- Purpose: stops a machine table inside a mobile robot from swaying sideways.
- The table carries a pump and a dust extractor, 52.5 kg together, and the robot may stand across a 10° ramp. That gives about 90 N sideways at the table top.
- Heights are from the bay's floor. The table top is at 526 mm, and its front edge is turned down to 506 mm, 4 mm thick.
- Two upright steel legs, 4 mm thick, have inner faces 437 mm apart. Each is 238 mm deep, with a window from 60 to 466 mm up that leaves 90 mm of this depth.
- Cables come in through one leg's window, up to 100 mm above the floor, and pass out under the table's front edge, up to 30 mm above the floor.
- A paint barrel stands between the legs, 57 mm behind the table's front edge, and slides out at the back.
- A cabinet panel stands 10 mm ahead of the table's front edge.
- Indoors, with dust and paint drips. Needed: 100 a year.

Without a brace the legs bend across their 4 mm thickness. Weakened by their windows, the two together give about 25 N/mm, so 90 N moves the pump by almost 4 mm.

A flat shear panel between the legs stops this and needs no depth, which suits the 10 mm in front. It is 437 mm wide to meet both legs and 396 mm high, from 110 mm above the floor up to the table's turned edge. At the front, only the lowest 110 mm of the legs can still bend. Stiffness falls with the cube of length, so they are many times stiffer there, and the legs' own planes keep the table from twisting behind the panel.

The gap below passes the cables, and the open back passes the barrel. The panel is laser-cut from 4 mm S235, the same thickness as the legs and the edge, so it lies flush with that edge and is welded along three sides. It is powder coated with the table.

The part in build123d (millimetres):

```python
"""Table brace, drawn flat: y is the height, and the bay's floor lies at y = 530."""

import math
from build123d import *

TABLE_X = (-305, 140)
TABLE_Z = 1056
TABLE_T = 4
ADD = Mode.ADD
FLATS = {"x": Plane.YZ, "y": Plane.XZ, "z": Plane.XY}


def point(axis, spot, level):
    """A spot is (y, z) across x, (x, z) across y and (x, y) across z."""
    return {"x": (level, *spot), "y": (spot[0], level, spot[1]), "z": (*spot, level)}[axis]


def outline(points):
    """A face through the corners (u, v), or (u, v, radius) where it is rounded."""
    ends = []
    for before, here, after in zip(points[-1:] + points[:-1], points, points[1:] + points[:1]):
        at = Vector(*here[:2])
        if len(here) < 3 or not here[2]:
            ends.append((at, None, at))
            continue
        back, on = (Vector(*before[:2]) - at).normalized(), (Vector(*after[:2]) - at).normalized()
        half = math.radians(back.get_angle(on)) / 2
        leg = here[2] / math.tan(half)
        ends.append((at + back * leg, at + (back + on).normalized() * (here[2] / math.sin(half) - here[2]), at + on * leg))
    edges = []
    for (start, mid, end), following in zip(ends, ends[1:] + ends[:1]):
        if mid is not None:
            edges.append(Edge.make_three_point_arc(start, mid, end))
        if (following[0] - end).length > 1e-6:
            edges.append(Edge.make_line(end, following[0]))
    return Face(Wire(edges))


def oblong(u0, u1, v0, v1, radius=0.0):
    return outline([(u0, v0, radius), (u1, v0, radius), (u1, v1, radius), (u0, v1, radius)])


def prism(face, start, end, axis="z", mode=ADD):
    way = Vector(point(axis, (0, 0), 1))
    extrude((FLATS[axis] * face).moved(Location(way * start)), end - start, dir=way, mode=mode)


BRACE_Z = (640, TABLE_Z - 20)

with BuildPart() as brace:
    prism(oblong(TABLE_X[0] + TABLE_T, TABLE_X[1] - TABLE_T, *BRACE_Z), 0, TABLE_T)

result = brace.part
```
